A stereo depth camera looks forward from inside a robot's black front cover and needs a window. The cover is 2.8 thick, flat in this area, and leans back 27°. Its opening, seen level from the front, is 116 x 24 with fully rounded ends.

The camera is 90 x 25 and sits centred behind the opening. At its top edge 5.5 mm is free, measured square to the cover's inner face; lower down there is more. The camera works partly in infrared, and people shouldn't see it from outside. Expect wiping with mild cleaners and the odd knock from a finger or parcel. We build 40 robots a year, with one window each.

Dark acrylic that passes infrared hides the camera without blinding it. The cover is flat here, so a flat pane does, and a laser cuts it from sheet with a clean edge; 40 a year don't justify a mould.

The window lies behind the opening, so its edge and the joint are out of sight. It is 126 x 34 mm with fully rounded ends. Along the slope the opening is 27 mm high, so the border is 5 mm wide at the ends and 3.5 mm above and below. That border is the bonding face, which must take a knock from outside, and it also hides small errors of place.

At 2 mm thick the pane leaves 3.5 mm to the camera's top edge. It has no holes or steps that could start a crack.

The model, in build123d:

```python
"""Camera window."""

from build123d import *

WINDOW_SIZE = (116, 24)
WINDOW_T = 2
WAYS = {"X": (1, 0, 0), "Y": (0, 1, 0), "Z": (0, 0, 1)}


def across(axis, at=0):
    """The sketch plane square to an axis; its coordinates are the other two, in alphabetical order."""
    return {"X": Plane.YZ.offset(at), "Y": Plane.XZ.offset(-at), "Z": Plane.XY.offset(at)}[axis]


def outline(points):
    """A closed sketch through points; a third value rounds that corner."""
    area = sum(a[0] * b[1] - a[1] * b[0] for a, b in zip(points, [*points[1:], points[0]]))
    with BuildSketch() as sketch:
        Polygon(*[p[:2] for p in points[:: 1 if area > 0 else -1]], align=None)
        for x, y, radius in [p for p in points if len(p) > 2 and p[2]]:
            fillet(sketch.vertices().sort_by_distance((x, y, 0))[0], radius)
    return sketch.sketch


def slot(length, width, at=(0, 0), angle=0):
    with BuildSketch() as sketch:
        with Locations(at):
            SlotOverall(length, width, rotation=angle)
    return sketch.sketch


def prism(shape, axis, start, end, mode=Mode.ADD):
    """Extrudes a sketch or an outline along an axis, from start to end."""
    shape = outline(shape) if isinstance(shape, list) else shape
    return extrude(across(axis, start) * shape, amount=end - start, dir=WAYS[axis], mode=mode)


with BuildPart() as window:
    prism(slot(WINDOW_SIZE[0] + 10, WINDOW_SIZE[1] + 10), "Z", -WINDOW_T, 0)

result = window.part
```
